- Second link of a robot; carries an elbow drive, a lifting shaft and two motors under a cover.
- Datum: elbow axis on the underside; the shaft is at x = −200.
- Elbow reducer below: Ø60, sixteen M3 on Ø54. Motor flange above, at z = 11: spigot Ø42, M4 at (±12, ±35.5).
- Lower shaft nut: body Ø48, seat at z = 12, six M4 on Ø56. Its pulley, with the belt on it, is Ø70.5, up to z = 48.
- Upper nut's plate at z = 78: M4 at x = −200 and −176, dowels at −188, all at y = ±41.
- Motor plates: centres x = −55.4 (z = 67) and −106.5 (z = 78), M4 at ±10, y = ±41.
- Idler housing on z = 8: M5 at (−133.1, ±25) and (−153.6, 0). Its shaft, with a nut of Ø18, hangs down to z = 6. Its pulley, with the belt on it, is Ø72.4, from z = 48.5 to 58.5.
- M10 stop screw below at x = −88.
- Conduit bracket on z = 11: M4 at (41, ±14).
- Nut cover below: M3 at (−141.5, ±16.5), (−182.5, ±34.5) and (−239, 0).
- Earth lug on z = 8: M3 at (−72, −20), on bare metal.
- The arm's cover ends 0.5 mm above the rim, which is at z = 10, and at z = 19 round the nose from x = −187.
- Loads: 44 N m at the elbow, 450 N along the shaft, 350 N of belt pull from idler to shaft.
- 1,500 a year.

Everything here must stay aligned to two parallel axes, so one casting carries it all: A356, gravity die cast, 1.5° of draft.

It is a slab with a beam along each side. The slab is 10 mm thick, and the floor thins to 6 mm in a pocket between the elbow and the idler. Three cheeks on each side rise to the motor plates and the nut plate. They are 9 mm thick at the top, enough round M4 threads and 4 mm dowels. A 4 mm web, up to z = 42, ties them together, so belt pull does not bend each cheek alone.

Underside, cheek tops, nut seat, idler bed, motor seat and earth pad are milled, and the earth pad is left bare of paint. Round the shaft a Ø73 cut takes the cheeks' draft away and leaves 1.2 mm beside the belt on the pulley.

Threads for the nut, flange and idler go right through the floor. The stop screw has its own boss, 16 mm high.

The part in CadQuery (millimetres):

```python
"""Outer arm."""

from math import asin, cos, pi, radians, sin, sqrt, tan
import cadquery as cq


def circle_of(d, count, start=0.0):
    return [(d / 2 * cos(radians(start + 360 * k / count)), d / 2 * sin(radians(start + 360 * k / count))) for k in range(count)]


def both_sides(*spots):
    return [(x, side * y) for x, y in spots for side in (-1, 1)]


def shifted(spots, x, y=0):
    return [(a + x, b + y) for a, b in spots]


def slope(angle):
    return tan(radians(angle))


def belt_span(length, *teeth):
    """Centre distance of two pulleys under a belt of that pitch length."""
    free = length - BELT_PITCH * sum(teeth) / 2
    return (free + sqrt(free**2 - 2 * (BELT_PITCH * (teeth[0] - teeth[1]) / pi) ** 2)) / 4


LINK_2 = 200
PITCH = {3: 0.5, 4: 0.7, 5: 0.8, 8: 1.25, 10: 1.5}
TAP_DRILL = {3: 2.5, 4: 3.3, 5: 4.2, 8: 6.8, 10: 8.5}
CLEAR = {3: 3.4, 4: 4.5, 5: 5.5, 8: 9}
SINK_D = {3: 6, 4: 8, 5: 10}  # counterbores
THREAD_L = {3: 8, 4: 9.5, 5: 10, 10: 16}  # blind threads
POINT = 140  # of the drills
LEAD_IN = 0.5
STOCK, CAST_R, EDGE_BREAK = 1.5, 1.5, 0.4  # of castings: machining stock, least fillet, chamfer round their milled faces
SPLINE_HOLES = 16
SIZE_17 = dict(spline=60, spline_screws=circle_of(54, SPLINE_HOLES))
SCREW_SINK = 4.5
ADAPTER_D = 86
ADAPTER_FLATS = 64
ADAPTER_SPIGOT = 42
ADAPTER_SCREWS = both_sides((-12, 35.5), (12, 35.5))
STOP_BOSS_D = 18
BULGE = 4
CHASSIS_R, CHASSIS_DRAFT, RIM_H, NOSE_RIM_H, RIM_STEP = 51.5, 1.5, 10, 19, (-187, -182)
TAIL_X = 55.5
TAIL_W = 50
J2_STOP_X = -88  # meets the inner arm's flank at 147.6 degrees
ZERO_NOTCH = (4, 1.4)  # down the nose, for setting the arms in line: diameter and depth
FLOOR_T, HUB_H, HUB_RECESS, NOSE_SEAT, IDLER_PAD, STOP_BOSS_H = 6, 11, 2, 12, 8, 16
CHEEK_Y, CHEEK_T, CHEEK_H, ROLL_CHEEK_H, WEB_T, WEB_H, LIP_R, LIP_H = 41, 9, 78, 67, 4, 42, 48, 23
CHASSIS_POCKET, IDLER_BED, IDLER_WELL, PULLEY_ROOM = (-101, -49), (-162, -103, 65, 10), (23, 3), 73
CHASSIS_EARTH = (-72, -20)
EARTH_BOSS_D = 12
EARTH_PAD = 8
BELT_PITCH = 3
ROLL_TEETH = 16
IDLER_TEETH = 74
PINION_TEETH = 18
SPLINE_TEETH = 72
LIFT_TEETH = 30
SCREW_TEETH = 45
SPLINE_BELT, ROLL_BELT, LIFT_BELT = (288, 20, 27), (291, 9, 49), (300, 9, 61)  # pitch length, width, lower edge; at peak they pull 350, 90 and 60 N
IDLER_X = -LINK_2 + belt_span(SPLINE_BELT[0], SPLINE_TEETH, PINION_TEETH)
ROLL_X = IDLER_X + belt_span(ROLL_BELT[0], IDLER_TEETH, ROLL_TEETH)
LIFT_X = -LINK_2 + belt_span(LIFT_BELT[0], SCREW_TEETH, LIFT_TEETH)
RING_D = 48
RING_FLANGE = 64
RING_PCD = 56
HOUSING_SCREWS = both_sides((-5, 25))
TENSION_SCREW = (-25.5, 0)
MOTOR_SLOTS = both_sides((-10, CHEEK_Y), (10, CHEEK_Y))
DOWEL_D = 4
DOWEL_DEPTH = 9
NUT_PLATE_SCREWS, NUT_PLATE_DOWELS = both_sides((0, CHEEK_Y), (24, CHEEK_Y)), both_sides((12, CHEEK_Y))
CUP_TAIL_SCREWS, CUP_NOSE_SCREWS, CUP_THREAD = both_sides((58.5, 16.5)), [(-39, 0), *both_sides((17.5, 34.5))], 7
BRACKET_SCREWS = both_sides((41, 14))
RING_SCREWS = circle_of(RING_PCD, 6)
ROLL_PLATE_SCREWS, LIFT_PLATE_SCREWS = shifted(MOTOR_SLOTS, ROLL_X), shifted(MOTOR_SLOTS, LIFT_X)
CHEEK_THREADS, CHEEK_DOWELS = LIFT_PLATE_SCREWS + shifted(NUT_PLATE_SCREWS, -LINK_2), shifted(NUT_PLATE_DOWELS, -LINK_2)
CHASSIS_M5 = shifted([*HOUSING_SCREWS, TENSION_SCREW], IDLER_X)  # these are tapped through the outer arm's floor
CHASSIS_M4 = ADAPTER_SCREWS + BRACKET_SCREWS + shifted(RING_SCREWS, -LINK_2)
CHASSIS_M3 = shifted(CUP_TAIL_SCREWS, -LINK_2) + [CHASSIS_EARTH]
DOWN, UP = -1, 1  # the way a hole runs from its face
CENTRE = [(0, 0)]
NOSE = (-LINK_2, 0)


def disc(d, z0, z1, spot=(0, 0)):
    return cq.Workplane("XY", origin=(*spot, z0)).circle(d / 2).extrude(z1 - z0)


def cone(d0, z0, d1, z1, spot=(0, 0)):
    return cq.Workplane(obj=cq.Solid.makeCone(d0 / 2, d1 / 2, z1 - z0, cq.Vector(*spot, z0)))


def block(x0, x1, y0, y1, z0, z1):
    return cq.Workplane("XY", origin=(x0, y0, z0)).box(x1 - x0, y1 - y0, z1 - z0, centered=False)


def rounded(x0, x1, width, r, z):
    outline = cq.Sketch().rect(x1 - x0, width).vertices().fillet(r)
    return cq.Workplane("XY", origin=((x0 + x1) / 2, 0, z)).placeSketch(outline)


def slot(x, span, width, height):
    """A drafted upright on the floor, in line with the cheeks."""
    return (
        cq.Workplane("XY", origin=(x, CHEEK_Y, RIM_H))
        .slot2D(span + width, width)
        .extrude(height, taper=CHASSIS_DRAFT)
    )


def ruled(lower, upper):
    return cq.Workplane(obj=cq.Solid.makeLoft([lower, upper], True))


def dee(r, rear, z, corner):
    """A half round in front, run out straight to the rear."""
    return (
        cq.Workplane("XY", origin=(*NOSE, z))
        .moveTo(0, r)
        .threePointArc((-r, 0), (0, -r))
        .lineTo(rear - corner, -r)
        .tangentArcPoint((rear, corner - r), relative=False)
        .lineTo(rear, r - corner)
        .tangentArcPoint((rear - corner, r), relative=False)
        .close()
        .val()
    )


def across(corners, width=240):
    """A side view (x, z), run across y."""
    return cq.Workplane("XZ").polyline(corners).close().extrude(width / 2, both=True)


def sunk(z, spots, steps, way=DOWN):
    """Holes into the face at height z, each of the steps (diameter, depth)."""
    corners = [(0, 0), *[(d / 2, way * depth) for d, depth in steps]]
    if steps[-1][0]:
        corners.append((0, way * steps[-1][1]))
    tool = cq.Workplane("XZ").polyline(corners).close().revolve(360, (0, 0, 0), (0, 1, 0)).val()
    return cq.Workplane("XY", origin=(0, 0, z)).pushPoints(spots).eachpoint(lambda spot: tool.moved(spot), True)


def drilled(z, spots, d, depth, way=DOWN):
    return sunk(z, spots, [(d, 0), (d, depth)], way)


def seat(z, spots, d, depth, way=DOWN):
    """A bore with its lead-in."""
    return sunk(z, spots, [(d + 2 * LEAD_IN, 0), (d, LEAD_IN), (d, depth)], way)


def counterbored(z, spots, m, sink, depth):
    return sunk(z, spots, [(SINK_D[m], 0), (SINK_D[m], sink), (CLEAR[m], sink), (CLEAR[m], depth)])


def drill_depth(m, depth):
    return depth + 2 * PITCH[m]


def drill_tip(d):
    return d / 2 / slope(POINT / 2)


def tapped(z, spots, m, depth, way=DOWN):
    """Blind threads, with the tap drill's hole beyond them."""
    core, deep = TAP_DRILL[m], drill_depth(m, depth)
    return sunk(z, spots, [(m, 0), (m, depth), (core, depth), (core, deep), (0, deep + drill_tip(core))], way)


def reamed(z, spots, d, depth):
    """Blind H7 holes, with the drill's hole beyond them."""
    return sunk(z, spots, [(d, 0), (d, depth), (d - 0.2, depth), (d - 0.2, depth + 1), (0, depth + 1 + drill_tip(d - 0.2))])


def flank(bulge):
    """Radius of the arc that bows so far between the two axes, and its half angle."""
    r = (LINK_2**2 / 4 + bulge**2) / (2 * bulge)
    return r, asin(LINK_2 / 2 / r)


def plan(r, z, bulge=BULGE):
    """The outer arm from above: round about the elbow axis and about the shaft, with bowed flanks."""
    x, y = r * sin(flank(bulge)[1]), r * cos(flank(bulge)[1])
    return (
        cq.Workplane("XY", origin=(0, 0, z))
        .moveTo(x, -y)
        .threePointArc((r, 0), (x, y))
        .threePointArc((-LINK_2 / 2, r + bulge), (-LINK_2 - x, y))
        .threePointArc((-LINK_2 - r, 0), (-LINK_2 - x, -y))
        .threePointArc((-LINK_2 / 2, -r - bulge), (x, -y))
        .close()
        .val()
    )


def slab(r, z, height, draft):
    """The plan, drawn up with draft."""
    return ruled(plan(r, z), plan(r - height * slope(draft), z + height))


def rim_line():
    """The seam between outer arm and cover in side view, from nose to tail."""
    return [(-300, NOSE_RIM_H), (RIM_STEP[0], NOSE_RIM_H), (RIM_STEP[1], RIM_H), (100, RIM_H)]


def side_beam():
    """Three cheeks and the web between them, on the strip of floor that takes their fillet."""
    lean = 2 * slope(CHASSIS_DRAFT)
    beam = block(-LINK_2 - 9, ROLL_X + 19, CHEEK_Y - 8.5, CHEEK_Y + 8.5, FLOOR_T, RIM_H)
    for x, span, high in ((ROLL_X, 20, ROLL_CHEEK_H), (LIFT_X, 20, CHEEK_H), (-LINK_2 + 12, 24, CHEEK_H)):
        beam = beam.union(slot(x, span, CHEEK_T + lean * (high - RIM_H), high + STOCK - RIM_H))
    beam = beam.union(slot((ROLL_X - LINK_2) / 2, LINK_2 + ROLL_X - 20, WEB_T + lean * (WEB_H - RIM_H), WEB_H - RIM_H))
    feet = cq.selectors.BoxSelector(
        (-300, CHEEK_Y - 8, RIM_H - 0.01), (0, CHEEK_Y + 8, RIM_H + 0.01), boundingbox=True
    )
    return beam.edges(feet).fillet(CAST_R)


def outer_arm_casting():
    """A slab with two side beams, whose cheeks carry the nut plate and the motor plates."""
    pocket = (
        rounded(*CHASSIS_POCKET, 2 * CHEEK_Y - 20, 10, FLOOR_T)
        .extrude(LIP_H, taper=-10)
        .cut(cone(EARTH_BOSS_D + 0.5, FLOOR_T, EARTH_BOSS_D, EARTH_PAD + STOCK, CHASSIS_EARTH))
        .cut(cone(STOP_BOSS_D - 1, FLOOR_T, STOP_BOSS_D - 2, STOP_BOSS_H, (J2_STOP_X, 0)))
        .faces("<Z")
        .edges()
        .fillet(CAST_R)
    )
    lip = cone(2 * LIP_R, NOSE_RIM_H, 2 * LIP_R - 0.6, LIP_H, NOSE).intersect(
        across([(-300, 0), (-LINK_2 - 12, 0), (-LINK_2 - 20, 40), (-300, 40)])
    )
    spread = LIP_H * slope(3)
    dish = (
        ruled(dee(LIP_R - 4, 40, RIM_H, 4), dee(LIP_R - 4 + spread, 40 + spread, RIM_H + LIP_H, 4 + spread))
        .faces("<Z")
        .edges()
        .fillet(CAST_R)
    )
    hub_h = HUB_H + STOCK - RIM_H
    hub = (
        rounded(-ADAPTER_FLATS / 2 - 1, TAIL_X - 4, ADAPTER_D + 1, 30, RIM_H)
        .extrude(hub_h, taper=5)
        .intersect(slab(CHASSIS_R - 3.5, RIM_H, hub_h, 5))
    )
    beam = side_beam()
    return (
        slab(CHASSIS_R, -STOCK, LIP_H, CHASSIS_DRAFT)
        .union(rounded(0, TAIL_X, TAIL_W, 5, -STOCK).extrude(LIP_H, taper=CHASSIS_DRAFT))
        .cut(across([*rim_line(), (100, 40), (-300, 40)]))
        .union(lip)
        .cut(dish)
        .union(disc(STOP_BOSS_D, RIM_H, STOP_BOSS_H, (J2_STOP_X, 0)))
        .cut(pocket)
        .union(beam)
        .union(beam.mirror("XZ"))
        .union(hub)
        .union(cone(RING_FLANGE + 1, RIM_H, RING_FLANGE, NOSE_SEAT + STOCK, NOSE))
        .cut(cone(RING_D - 2 * STOCK - 1.5, -STOCK, RING_D - 2 * STOCK, NOSE_SEAT + STOCK, NOSE))
        .cut(cone(ADAPTER_SPIGOT - 2 * STOCK - 1.5, -STOCK, ADAPTER_SPIGOT - 2 * STOCK, HUB_H + STOCK))
        .cut(cone(ZERO_NOTCH[0], -STOCK, ZERO_NOTCH[0] + 1.4, LIP_H, (ZERO_NOTCH[1] - ZERO_NOTCH[0] / 2 - CHASSIS_R - LINK_2, 0)))
    )


def faced_outer_arm():
    """The casting with its underside and the tops of its higher cheeks milled."""
    return outer_arm_casting().intersect(block(-300, 100, -100, 100, 0, CHEEK_H))


arm = faced_outer_arm()
arm = arm.newObject(arm.faces("<Z").val().outerWire().Edges()).chamfer(EDGE_BREAK)
arm = (
    arm.cut(block((ROLL_X + LIFT_X) / 2, 0, -100, 100, ROLL_CHEEK_H, CHEEK_H))
    .cut(block(-ADAPTER_FLATS / 2 - 2, TAIL_X, -ADAPTER_D, ADAPTER_D, HUB_H, HUB_H + STOCK))
    .cut(disc(PULLEY_ROOM, NOSE_SEAT, CHEEK_H, NOSE))
    .cut(rounded(*IDLER_BED, IDLER_PAD).extrude(RIM_H - IDLER_PAD))
    .cut(drilled(IDLER_PAD, [(IDLER_X, 0)], *IDLER_WELL))
    .cut(disc(EARTH_BOSS_D + 5, EARTH_PAD, EARTH_PAD + STOCK, CHASSIS_EARTH))  # milled, and left bare of paint
    .cut(seat(NOSE_SEAT, [NOSE], RING_D, NOSE_SEAT))
    .cut(seat(HUB_H, CENTRE, ADAPTER_SPIGOT, HUB_H))
    .cut(seat(0, CENTRE, SIZE_17["spline"], HUB_RECESS, UP))
    .cut(counterbored(HUB_H, SIZE_17["spline_screws"], 3, SCREW_SINK, HUB_H))
    .cut(drilled(0, CHASSIS_M5, 5, IDLER_PAD, UP))
    .cut(drilled(0, CHASSIS_M4, 4, NOSE_SEAT, UP))
    .cut(drilled(0, CHASSIS_M3, 3, IDLER_PAD, UP))
    .cut(tapped(0, shifted(CUP_NOSE_SCREWS, -LINK_2), 3, CUP_THREAD, UP))
    .cut(drilled(0, [(J2_STOP_X, 0)], 10, STOP_BOSS_H, UP))
    .cut(tapped(CHEEK_H, CHEEK_THREADS, 4, THREAD_L[4]))
    .cut(tapped(ROLL_CHEEK_H, ROLL_PLATE_SCREWS, 4, THREAD_L[4]))
    .cut(reamed(CHEEK_H, CHEEK_DOWELS, DOWEL_D, DOWEL_DEPTH))
)

result = arm
```
